- Keeps a hinge pin from sliding out of a folding drone arm. One sits at each end of the pin.
- The pin is 5.94 mm across and ends flush with the flat outer face of a plastic lug, in a 6 mm hole.
- An M3 × 8 countersunk screw, head 6.72 mm across, runs into the pin's tapped end, whose thread is 7 mm deep.
- The screw's head may not stand proud, where it would snag straps or gloves.
- Side loads stay in the pin; the cap only stops it moving endways.
- Used outdoors, hosed down, and undone for repairs.
- 24,000 a year.

This is a washer with a seat for the screw's head. At 13 mm across it overlaps the 6 mm hole by 3.5 mm all round, so it bears on the lug while the screw holds it to the pin.

The thickness follows from the head. A 90 degree countersink from 6.72 down to 3.4 mm is 1.66 mm deep; a 2.6 mm cap leaves 0.94 mm of straight hole beneath it. The head sits flush, and about 5.4 mm of the screw enters the pin's 7 mm thread, so it cannot bottom. A 1 mm chamfer takes the edge off the rim.

A round part like this comes straight off bar in a lathe, countersunk and parted off. I chose 6061-T6 aluminium, tumbled and anodised gold.

The model, in CadQuery:

```python
"""Pivot cap."""

import cadquery as cq

M3_CLEAR = 3.4
M3_SINK = 6.72
CAP_D = 13
CAP_T = 2.6

result = (
    cq.Workplane("XY")
    .circle(CAP_D / 2)
    .extrude(CAP_T)
    .faces(">Z")
    .chamfer(1)
    .faces(">Z")
    .workplane(origin=(0, 0, CAP_T))
    .cskHole(M3_CLEAR, M3_SINK, 90)
)
```
